The magnets of an eight-pole servo rotor sit on two cores, end to end on one shaft.

- Shaft seat: 13.97 mm, bonded. One key, 3 mm wide, stands 1.2 mm above the seat and reaches 18 mm into each core.
- Magnets: eight to a core, 26 mm long, 40 degrees of arc, with an inner radius of 10.57 mm. They are glued on and need locating round the core.
- Against cogging, the second core's magnets must lie 7.5 degrees round from the first's, on the same key.
- The core carries the magnets' flux.
- Peak torque per core: 1.91 N m.
- 100,000 cores a year, preferably all alike.

The shape is the same all along its 26 mm, and the flux in it hardly changes as it turns with the magnets. It can therefore be solid iron, pressed from powder and sintered, with only the bore ground.

The outside is 21.1 mm, which leaves 0.02 mm under the magnets for glue. Eight ribs, 0.8 mm wide and 0.5 mm high, stand in the 5-degree gaps between magnets and place them.

The keyway is 3.75 degrees off the middle of a pole. Turned end for end, the same core has it 3.75 degrees off the other way, so two alike cores on one key give the 7.5 degrees.

The bore is 14 mm, 0.03 mm loose for the bond. A press fit would load the thinnest wall, about 2 mm over the keyway. At peak torque the key presses on the core with less than 20 MPa. Both ends of the bore are chamfered, as either may go on first.

The part in FreeCAD (millimetres):

```python
"""Rotor core."""

import FreeCAD as App
import Part
from FreeCAD import Vector

LEAD_IN = 0.4
STACK_L = 52
CORE_BORE = 14
CORE_KEY = (3, 36)
CORE_KEYWAY = 1.4
POLES, STAGGER = 8, 7.5
CORE_D, ROW_L = 21.1, STACK_L / 2
RIB_W, RIB_H = 0.8, 0.5

Z = Vector(0, 0, 1)


def rounded_bar(width, depth, length, radius, corner):
    """A box from its low corner, with its four upright edges rounded."""
    bar = Part.makeBox(width, depth, length, corner)
    upright = [e for e in bar.Edges if e.BoundBox.ZLength > length / 2]
    return bar.makeFillet(radius, upright)


def turned(points):
    """A body of revolution about z through (r, z)."""
    profile = [Vector(0, r, z) for r, z in points]
    face = Part.Face(Part.makePolygon(profile + profile[:1]))
    return face.revolve(Vector(0, 0, 0), Z, 360)


def core_section(length):
    """The keyway is a half stagger off the middle of a pole, so the second core, turned over, makes the whole."""
    low = -length / 2
    body = Part.makeCylinder(CORE_D / 2, length, Vector(0, 0, low))
    rib = rounded_bar(2 * RIB_H, RIB_W, length, 0.2, Vector(CORE_D / 2 - RIB_H, -RIB_W / 2, low))
    ribs = [rib.rotated(Vector(0, 0, 0), Z, i * 360 / POLES) for i in range(POLES)]
    body = body.multiFuse(ribs).removeSplitter()
    body.rotate(Vector(0, 0, 0), Z, 90 + 180 / POLES + STAGGER / 2)

    key_w = CORE_KEY[0] + 0.1
    keyway = rounded_bar(key_w, CORE_BORE / 2 + CORE_KEYWAY, length + 2, 0.2, Vector(-key_w / 2, 0, low - 1))
    return body.cut(keyway)


r, c, half = CORE_BORE / 2, LEAD_IN, ROW_L / 2
bore = turned([(0, -half), (r + c, -half), (r, c - half), (r, half - c), (r + c, half), (0, half)])
core = core_section(ROW_L).cut(bore).removeSplitter()

result = core
Part.show(result)
```
